On a motorised camera head, the motor's socket board sits in the flat end of a case, where hirers knock it. Design a guard for it, 600 a year, for dry, dusty places.

Datum: the end face, x from its centre line, height from its lower edge. The face is 48 wide and 38.5 high. It offers M4 threads at x ±18, height 24. The socket is 9.9 wide and stands 4.8 out from the face, centred at height 13, with its mouth at x 24. The plug leaves toward +x: its neck is 9.9 wide and reaches 4.7 from the face, and its thicker grip begins at x 29.5. The plug must go in and out with the guard on.

Keep within x ±29.4, heights 0 to 44, and 20 mm from the face.

A shallow cup does this, and at 600 a year a simple ABS mould pays if it has no side cores. So everything opens along the draw: the plug's way is a notch in the rim, and the walls have 1 degree of draft.

The cup is 57 x 35 x 12 mm with 2 mm walls. Its side ends at x 28.5, 1 mm short of the plug's grip, so fingers can pull the plug. The notch is 10.8 mm wide and 5.2 deep, which leaves about 0.5 mm round the neck.

Two bosses stand on the face at x ±18. Their wells are 7.4 mm across and leave 2.5 mm under each M4 head, so the heads are sunk below the top. Each short wall has a 3 mm half-round rib inside.

The cup overhangs the 48 mm face, and leaves a 2.5 mm gap beside it. It guards against knocks, but it doesn't keep dust out.

The part in build123d (millimetres):

```python
"""Plug cover: origin in the middle of its rim, on the end face at x 0 and height 18; +y points down (height = 18 - y), +z away from the face."""

import math
from build123d import *

QUARTER, THREE_EIGHTHS = 6.35, 9.525  # 1/4-20 UNC and 3/8-16 UNC, the camera and tripod threads of ISO 1222
CLEAR = {2: 2.2, 2.5: 2.9, 3: 3.4, 4: 4.5, 5: 5.3, QUARTER: 6.6, THREE_EIGHTHS: 10}
SIDES = (-1, 1)
TAIL = 101
END_SCREWS = [(s * 18, TAIL, 24) for s in SIDES]
SOCKET_HEIGHT = 13
SOCKET_BOARD = (10.4, 34)
PLUG_WAY, PLUG_WAY_DEPTH = SOCKET_BOARD[0] + 0.4, 5.2  # in what is screwed to the square end
PLUG_COVER, PLUG_COVER_MIDDLE, PLUG_COVER_RADIUS, PLUG_ROOM_RADIUS, WALL, DRAFT = (57, 35, 12), 18, 1.2, 2.5, 2, 1
PLUG_COVER_BOSSES = [(x, PLUG_COVER_MIDDLE - z) for x, _, z in END_SCREWS]
PLUG_COVER_RIB, PLUG_COVER_RIB_AT = 3, -4  # half round, inside each short wall


def turned(profile):
    corners = [p for p, q in zip(profile, profile[1:] + profile[:1]) if math.dist(p, q) > 1e-6]
    return Solid.revolve(Face(Wire.make_polygon([(r, 0, z) for r, z in corners])), 360, Axis.Z)


def rod(d, z0, z1, mode=Mode.ADD):
    with Locations((0, 0, (z0 + z1) / 2)):
        Cylinder(d / 2, abs(z1 - z0), mode=mode)


def rim(part, z):
    """The outer edges of a part at one height."""
    return max(part.faces().filter_by(Plane.XY).filter_by_position(Axis.Z, z - 1e-4, z + 1e-4), key=lambda f: f.area).outer_wire().edges()


def drafted_cup(width, length, radius, z0, z1, edge):
    """A rounded box that tapers from z0 to z1, where its edge is rounded."""
    with BuildPart() as cup:
        with BuildSketch(Plane.XY.offset(z0)):
            RectangleRounded(width, length, radius)
        extrude(amount=z1 - z0, taper=DRAFT)
        if edge:
            fillet(rim(cup.part, z1), edge)
    return cup.part


def cone(d, z0, z1, draft=DRAFT):
    """A boss or core pin, d across at z0, that grows toward z1."""
    return turned([(0, z0), (d / 2, z0), (d / 2 + abs(z1 - z0) * math.tan(math.radians(draft)), z1), (0, z1)])


def notch(plane, width, z0, z1, depth):
    """An opening in a shell's wall that is wider at the rim z0 than at z1."""
    more = abs(z1 - z0) * math.tan(math.radians(2 * DRAFT))
    corners = [(-width / 2 - more, 0, z0), (width / 2 + more, 0, z0), (width / 2, 0, z1), (-width / 2, 0, z1)]
    return plane * Solid.extrude(Face(Wire.make_polygon(corners)), (0, -depth, 0))


def plug_cover_room():
    width, length, depth = PLUG_COVER
    return drafted_cup(width - 2 * WALL, length - 2 * WALL, PLUG_ROOM_RADIUS, 0, depth - WALL, 0.8)


def plug_cover_notch():
    return notch(Location((PLUG_COVER[0] / 2 + 1, PLUG_COVER_MIDDLE - SOCKET_HEIGHT, 0), -90), PLUG_WAY, 0, PLUG_WAY_DEPTH, WALL + 1.5)


def plug_cover_wells():
    return [Pos(x, y) * cone(7.4, 2.5, PLUG_COVER[2]) for x, y in PLUG_COVER_BOSSES]


width, length, depth = PLUG_COVER
with BuildPart() as cover:
    add(drafted_cup(width, length, PLUG_COVER_RADIUS, 0, depth, 0.8))
    add(plug_cover_room(), mode=Mode.SUBTRACT)
    add([Pos(x, y) * cone(10.4, 0, depth - 1) for x, y in PLUG_COVER_BOSSES])
    add([Pos(s * (width / 2 - WALL), PLUG_COVER_RIB_AT) * cone(PLUG_COVER_RIB, 0, depth - 1) for s in SIDES])
    add(plug_cover_wells(), mode=Mode.SUBTRACT)
    with Locations(*PLUG_COVER_BOSSES):
        rod(CLEAR[4], 0, depth, Mode.SUBTRACT)
    add(plug_cover_notch(), mode=Mode.SUBTRACT)

result = cover.part
```
